In a stair climber's closed chain case, a roller bears on the back of a drive chain's slack strand and takes up its wear.

- Chain: 08B, rollers 8.51 in diameter, 7.75 between inner plates, plates 11.8 high, 17 wide over the pins. Its middle plane is the datum.
- The centres of the chain's rollers should run 24 to 25 from the roller's axis.
- The case walls stand 9.5 from the datum on one side and 10.5 on the other.
- It turns on a plain bush, 28 outside and 15 long, pressed in and centred on the datum. The bush runs on a fixed 25 mm journal.
- Load: only the hand-set tension of the slack strand, at about 20 rpm.
- Greasy surroundings, -15 to 35 °C.
- 800 a year.

The chain should run on its rollers, not on its plates. So the roller gets a raised rail, 40 in diameter and 7.2 wide, which enters the 7.75 gap between the inner plates. Its edges taper to lead in. The chain's rollers then run at 20 + 4.26 = 24.3 from the axis. The plates reach inward to 18.4, so beside the rail I drop the body to a radius of 17 and leave 1.4 free.

The body is 18 wide, which leaves 0.5 to the nearer wall and carries the whole length of the bush. Between the 28 bore and the 34 body, 3 mm of wall is enough for a press fit under this light load.

It is turned from C45. Rail and bore are cut in one chucking, so that the chain doesn't pulse as the roller turns. Both bore edges are chamfered for the bush.

CAD program (build123d, mm):

```python
"""Tensioner roller."""

import math
from functools import cache
from build123d import *

MAIN_TOOTH = 7.2
TENSIONER_BUSH = (25, 28, 15)
TENSIONER_RAIL = 20
TENSIONER_R = 17
TENSIONER_WIDTH = 18


def track(corners, closed=False):
    """Lines through corners (x, y) or (x, y, radius), rounded where a radius is given."""
    points, stops, edges = [Vector(*c[:2]) for c in corners], [], []
    for k, (corner, p) in enumerate(zip(corners, points)):
        if len(corner) < 3 or not corner[2]:
            stops.append((p, None, p))
            continue
        a, b = (points[k - 1] - p).normalized(), (points[(k + 1) % len(points)] - p).normalized()
        half, r = math.acos(a.dot(b)) / 2, corner[2]
        stops.append((p + a * (r / math.tan(half)), p + (a + b).normalized() * (r / math.sin(half) - r), p + b * (r / math.tan(half))))
    for k, (start, middle, end) in enumerate(stops):
        if middle is not None:
            edges.append(Edge.make_three_point_arc(start, middle, end))
        following = stops[(k + 1) % len(stops)][0]
        if (closed or k < len(stops) - 1) and (following - end).length > 1e-5:
            edges.append(Edge.make_line(end, following))
    return Wire(edges)


def facing_up(wire):
    face = Face(wire)
    return Sketch([face if face.normal_at().Z > 0 else -face])


def outline(*corners):
    return facing_up(track(corners, closed=True))


def section(*corners):
    """Half of a turned piece's section, as (radius, z) corners."""
    return Plane.XZ * outline(*corners)


@cache
def make_tensioner_roller():
    """Centred on z = 0; the chain's rollers run on its rail."""
    bore, half, rail = TENSIONER_BUSH[1] / 2, TENSIONER_WIDTH / 2, MAIN_TOOTH / 2
    side = [(TENSIONER_RAIL, rail - 0.8), (TENSIONER_RAIL - 1.5, rail), (TENSIONER_R, rail), (TENSIONER_R, half - 0.5), (TENSIONER_R - 0.5, half), (bore + 0.4, half), (bore, half - 0.4)]
    with BuildPart() as roller:
        revolve(section(*side, *((r, -z) for r, z in side[::-1])), Axis.Z)
    return roller.part


result = make_tensioner_roller()
```
